Design the return spring for a thumb catch on a server blade's lever. The catch swings 13° on a rivet, and the spring must bring it back every time and hold it shut at rest.

Datum: the rivet's axis; heights from the top of the catch's hub. The rivet's shoulder is 4.0 mm across, and its head leaves 3.4 mm of height above the hub. Take a line through the axis. The catch has a 3 mm peg, 1.4 mm high, 6.8 mm along this line and 4.8 mm behind it. The frame has an upright tab, 3 mm wide, 15 mm along the line the other way, with its face 3.3 mm behind it and its top 4 mm above the hub. The spring bears on both from the front.

The thumb pushes 32 mm from the axis and should need well under 15 N. Indoor use, 20,000 a year.

A torsion spring round the rivet fits the room and acts directly on both seats. It is coiled from 1 mm spring steel wire.

Two turns stand 3.1 mm high in the 3.4 mm available. The mean radius is 2.8 mm, which leaves 0.3 mm round the shoulder for the coil to tighten. It also puts the wire's back 3.3 mm behind the axis, level with the tab and the peg's front. The legs are 8.5 and 17.5 mm long, so each runs past its seat.

Counting a third of the legs, the rate is 206,000 / (64 x 5.6 x 2.4) = 240 N·mm/rad. I wind it with 15° of preload, so the free coil turns 705°, with the legs leaning back toward their seats; the program draws the fitted shape, at 720°. That gives 63 N·mm at rest and 117 N·mm with the catch open, or 3.7 N at the thumb. The wire then sees 32 x 117 / 3.14 = 1,190 MPa before the correction for curvature, which calls for high-tensile spring wire.

CAD program (CadQuery, mm):

```python
"""Catch spring, drawn fitted, with the catch shut; free, its coil turns 705 degrees.

The origin is on the rivet's axis, level with the middle of the lower leg's wire,
0.55 above the top of the catch's hub. x points behind the axis, y toward the tab.
"""

import math

import cadquery as cq

CATCH_COIL = dict(wire=1, radius=2.8, angle=720, legs=(8.5, 17.5))


def torsion_spring(wire, radius, angle, legs):
    """It enters along +y at x = radius, and winds up anticlockwise."""
    pitch = wire + 0.05
    turn = math.radians(angle)
    first = cq.Edge.makeLine(cq.Vector(radius, -legs[0], 0), cq.Vector(radius, 0, 0))
    coil = cq.Wire.makeHelix(pitch, pitch * angle / 360, radius).Edges()[0]
    end = coil.endPoint()
    last = cq.Edge.makeLine(
        end, end + cq.Vector(-math.sin(turn), math.cos(turn), 0) * legs[1]
    )
    path = cq.Wire.assembleEdges([first, coil, last])
    return (
        cq.Workplane("ZX", origin=(radius, -legs[0], 0))
        .circle(wire / 2)
        .sweep(cq.Workplane(obj=path), isFrenet=True, transition="transformed")
    )


result = torsion_spring(**CATCH_COIL)
```
